This pod half covers a gearmotor and carries the display, alarm and pressure port of a bag-squeezing ventilator. Datum: machine's middle; the half lies at x below 0, and the pod at y below 0; z up, mm.

- Motor: 32 across, x -5 to -57, at (y, z) = (-102, -3.5).
- Frame plate at x ±3; M3 screws at (-74, 45), (-102.5, 30), (-71, -27).
- Horn neck 28 x 26, radius 9, through the floor at y = -91; shoulder at z -36.2, tabs at -33.3.
- A hollow bridge brings leads from the other pod. It meets the pod's open neck with a 0.2 gap; the neck's rim is 40 long in x and runs from (y, z) = (-63, 78) to (-56, 51) at the seam.
- Window 25 x 30 x 2 centred at (-6, -105.5, 45.5), facing outward and up, normal (-0.12, -0.75, 0.65); a 20 x 19 display hangs behind it.
- Facing the other pod: sounder, 25 body and 28 rim, at (-42, -59.5, -6); M6 port at (-16, -60, 22). Both take a 2 mm panel.
- A 4 mm wire carrying a light ring ends at (-20, -60, -10), coming in along y. Its last 6 mm are flattened to 1.6 x 7.8, the 7.8 leaning 18° from upright with its top toward -x; it must not turn.
- 100 a year; wiped daily.

Most of the work here is giving flat seats to fittings on a curved skin. At 100 a year, printing makes each seat free of tooling. The shell is ABS, 2.5 mm thick, printed standing on its seam, then filled and painted.

The sounder seats in a 28.6 mm recess and the port in one of 17 mm, with room for its hexagon outside and its nut inside; both panels are 2 mm. The window lies in a recess with 0.2 mm a side, on a frame whose opening of 20.6 x 19.6 mm lets the display through. The window crosses the seam, so it is glued to this half only.

The wire's socket is a 12 mm boss standing 16 mm out from the flattened end's seat. Its slot, 2.0 x 8.2 mm, leaves the flat 0.2 mm a side, so the ring can swing about 3° each way until glue fills the gap; hold it in line while the glue sets.

Three bosses with M3 inserts end on the plate at x = -3, so the pod is clamped to metal, and a 2 mm lip lines up the seam.

CAD program (CadQuery, mm):

```python
"""Near front shell."""

import cadquery as cq

FLOOR_Z = -36
NECK = (63, 78, 56, 51, 20, 7, 13)
POD_ROWS = (
    (107, FLOOR_Z, 76, FLOOR_Z, 32, 8, 8),
    (117, -32, 64, -33, 52, 12, 12),
    (125, -24, 56, -26, 64, 13, 14),
    (131, -12, 52, -15, 68, 13, 14),
    (132, 1, 52, -2, 66, 13, 14),
    (128, 16, 55, 12, 60, 13, 13),
    (120, 31, 59, 24, 52, 13, 12),
    (109, 46, 63, 35, 42, 12, 11),
    (96, 59, 65, 43, 31, 10, 11),
    (80, 71, 63, 48, 23, 8, 12),
    NECK,
)
CROWN_AT = (0, 0.38, 0.68, 0.84, 0.93)  # points on a crowned face, as shares of the half length
CREASE_AT = 0.95
END_AT = ((0.975, 0.07), (0.992, 0.24), (1, 0.5), (0.992, 0.76), (0.975, 0.93))  # points across an end face
POINT_STEPS = (12, 9.5, 5.2, 3, 2.4, 3.6, 5)
WALL = 2.5
PLAY = 0.2  # a side, between printed pieces
LIP_FROM, LIP_TO, LIP_LENGTH = 1.4, 3.1, 2  # depths under the skin
NEAR_SCREWS = ((74, 45, 170, 19.5), (102.5, 30, 50, 43), (71, -27, 235, 41))
BOSS_D = 8.4
BOSS_LENGTH = 9
INSERT_D, INSERT_LENGTH = 4, 6
VENT_D = 2.5
NEAR_VENTS = (((-65, -116, -14), (-0.8, -0.6, -0.3)),)
SPINE_T = 6
HORN_NECK_Y = 91
HORN_NECK = (28, 26)
HORN_NECK_R = 9
HORN_TOP = FLOOR_Z + WALL + PLAY + 2
WINDOW = cq.Plane(
    cq.Location((-6, -105.5, 45.5))
    * cq.Location((0, 0, 0), (1, 0, 0), 49)
    * cq.Location((0, 0, 0), (0, 1, 0), -7)
)
WINDOW_SIZE, WINDOW_T, DISPLAY_SIZE = (25, 30), 2, (20, 19, 3.5)
SOUNDER = cq.Plane((-42, -59.5, -6), (0, 0, 1), (-0.28, 0.96, 0))  # sealed, and under the bridge
SOUNDER_D = 25
SOUNDER_RIM = 28
NUT_PANEL = 2
PORT = cq.Plane((-16, -60, 22), normal=(-0.1, 0.95, 0.3))
PORT_D = 6
PORT_WELL = 17
STEM_D = 4
POD_SEAT, POD_SOCKET_D = 16, 12
BLADE = (0.4 * STEM_D, 1.96 * STEM_D, 6)  # the flattened end that keys a stem in the pod
OUTLET_STEM = ((-20, -60, -10), (-20, -32, -10), (-69, -32, -26), (-92, -30, -45))
BOTTOM = (True, True, False)


def ring_points(row):
    """Points round one row, from the middle of its +x end."""
    outer, inner = cq.Vector(0, *row[:2]), cq.Vector(0, *row[2:4])
    a, b = (crown / (outer - inner).Length for crown in row[5:])
    side = [(u, a * (u / CREASE_AT) ** 2) for u in CROWN_AT]
    side += [(u, a + (1 - a - b) * v) for u, v in END_AT]
    side += [(u, 1 - b * (u / CREASE_AT) ** 2) for u in CROWN_AT[::-1]]
    ring, first = side + [(-u, v) for u, v in side[-2:0:-1]], len(POINT_STEPS)
    return [outer + (inner - outer) * v + cq.Vector(row[4] * u, 0, 0) for u, v in ring[first:] + ring[:first]]


def ring_wire(points):
    steps = (POINT_STEPS[::-1] + POINT_STEPS) * 2
    parameters = [float(sum(steps[:i])) for i in range(len(steps) + 1)]
    return cq.Wire.assembleEdges([cq.Edge.makeSpline(points, periodic=True, parameters=parameters)])


def row_plane(row, shift):
    """The plane of a row, moved by shift along its normal, which points along the loft."""
    outer, inner = cq.Vector(0, *row[:2]), cq.Vector(0, *row[2:4])
    normal = cq.Vector(1, 0, 0).cross(outer - inner).normalized()
    return cq.Plane((outer + inner) * 0.5 + normal * shift, (1, 0, 0), normal)


def refined(rows):
    """The rows with one more between each two, on a smooth curve."""
    ends = [[3 * p - 3 * q + r for p, q, r in zip(*three)] for three in (rows[:3], rows[:-4:-1])]
    wide, out = [ends[0], *rows, ends[1]], [rows[0]]
    for four in zip(wide, wide[1:], wide[2:], wide[3:]):
        out += [[(9 * (q + r) - p - s) / 16 for p, q, r, s in zip(*four)], four[2]]
    return out


def pod_body(depth=0, past_neck=0):
    """The solid that lies depth under the skin through the rows; past_neck moves its end face along the loft."""
    fine = refined(refined(POD_ROWS))
    grid, rings = [ring_points(row) for row in fine[:2] + fine[2:-2:2] + fine[-2:]], []
    for i, ring in enumerate(grid):
        below, above = grid[max(i - 1, 0)], grid[min(i + 1, len(grid) - 1)]
        inward = [(ring[(j + 1) % len(ring)] - ring[j - 1]).cross(above[j] - below[j]) for j in range(len(ring))]
        rings.append([point + way.normalized() * depth for point, way in zip(ring, inward)])
    for i, shift in ((0, depth), (-1, past_neck)):
        plane = row_plane(POD_ROWS[i], shift)
        rings[i] = [point.projectToPlane(plane) for point in rings[i]]
    return cq.Workplane(obj=cq.Solid.makeLoft([ring_wire(ring) for ring in rings]))


def seam_face(depth, past_neck):
    """The section of pod_body at the seam."""
    side = cq.Workplane().box(200, 400, 400).translate((100, 0, 0))
    return pod_body(depth, past_neck).intersect(side, clean=False).faces("<X").val()


def pod_end(points):
    """The plane at the pod's end of a stem, looking along the wire; x points to the side of its first bend."""
    leg = cq.Vector(points[2]) - cq.Vector(points[1])
    return cq.Plane(points[0], (leg.x, 0, leg.z), (0, 1, 0))


def rod(plane, d, start, end):
    """A cylinder along a plane's normal."""
    return cq.Workplane(plane).workplane(offset=start).circle(d / 2).extrude(end - start)


def shell_bosses(screws, d, start, end):
    bosses = cq.Workplane()
    for y, z, way, _ in screws:
        bosses = bosses.union(
            cq.Workplane("YZ", origin=(start, y, z))
            .transformed(rotate=(0, 0, way))
            .center(d, 0)
            .slot2D(3 * d, d)
            .extrude(end - start)
        )
    return bosses.intersect(pod_body(WALL * 0.7, -1))


def horn_opening():
    return (
        cq.Workplane("XY", origin=(0, HORN_NECK_Y, FLOOR_Z - 1))
        .box(HORN_NECK[0] + 2 * PLAY, HORN_NECK[1] + 2 * PLAY, HORN_TOP - FLOOR_Z + 1, centered=BOTTOM)
        .edges("|Z")
        .fillet(HORN_NECK_R + PLAY)
    )


def pod_half():
    """The -x half of the far pod with its lip."""
    # the top of this block breaks the sharp crest of the neck's rim
    top = NECK[1] - PLAY
    block = cq.Workplane().box(200, 400, 400, centered=False).translate((-200, -100, top - 400))
    lip = seam_face(LIP_FROM, -1).cut(seam_face(LIP_TO, 1)).Faces()
    return (
        pod_body()
        .cut(pod_body(WALL, 1))
        .intersect(block)
        .union(cq.Workplane("YZ").newObject(lip).extrude(LIP_LENGTH, both=True))
        .cut(horn_opening())
    )


def front_half(screws):
    """The -x half, with the bosses for the inserts."""
    inserts = (
        cq.Workplane("YZ", origin=(-SPINE_T / 2, 0, 0))
        .pushPoints([screw[:2] for screw in screws])
        .circle(INSERT_D / 2)
        .extrude(-INSERT_LENGTH - 1.5)
    )
    bosses = shell_bosses(screws, BOSS_D, -SPINE_T / 2 - BOSS_LENGTH, -SPINE_T / 2)
    return pod_half().union(bosses).cut(inserts)


def with_seat(shell, plane, d, panel, depth=2 * WALL):
    """The shell with a flat round seat, d across and panel thick, for a fitting."""
    return (
        shell.union(rod(plane, d + 3.2, -depth, 0))
        .cut(rod(plane, d, 0, 2 * WALL))
        .cut(rod(plane, d, -depth - WALL, -panel))
    )


def with_window(shell):
    """The half of the near pod, with its share of the window's frame."""
    side = cq.Workplane().box(200, 400, 400).translate((-100 - LIP_LENGTH - 4 * PLAY, 0, 0))
    frame = (
        cq.Workplane(WINDOW)
        .box(WINDOW_SIZE[0] + 4, WINDOW_SIZE[1] + 4, 2 * WINDOW_T)
        .intersect(side)
        .intersect(pod_body(WALL / 4, 1).mirror("XZ"))
    )
    pane = cq.Workplane(WINDOW).box(
        WINDOW_SIZE[0] + 2 * PLAY, WINDOW_SIZE[1] + 2 * PLAY, 2 * WALL, centered=BOTTOM
    )
    display = cq.Workplane(WINDOW).box(DISPLAY_SIZE[0] + 3 * PLAY, DISPLAY_SIZE[1] + 3 * PLAY, 3 * WALL)
    return shell.union(frame).cut(pane).cut(display)


socket = pod_end(OUTLET_STEM)
shell = front_half(NEAR_SCREWS).mirror("XZ")
shell = with_seat(shell, PORT, PORT_WELL, NUT_PANEL)
shell = with_seat(shell, SOUNDER, SOUNDER_RIM + 0.6, NUT_PANEL)

blade = cq.Workplane(socket).box(BLADE[0] + 2 * PLAY, BLADE[1] + 2 * PLAY, POD_SEAT, centered=BOTTOM)
stem = (
    cq.Workplane(socket)
    .workplane(offset=BLADE[2])
    .ellipse(STEM_D / 2 + PLAY, BLADE[1] / 2 + 2 * PLAY)
    .extrude(POD_SEAT - BLADE[2])
)
half = (
    with_window(shell)
    .union(rod(socket, POD_SOCKET_D, -WALL, POD_SEAT))
    .cut(blade)
    .cut(stem)
    .cut(rod(PORT, PORT_D + 2 * PLAY, -NUT_PANEL, 0))
    .cut(rod(SOUNDER, SOUNDER_D + 2 * PLAY, -NUT_PANEL, 0))
)
for at, way in NEAR_VENTS:
    half = half.cut(rod(cq.Plane(at, normal=way), VENT_D, -2 * WALL, WALL))

result = half
```
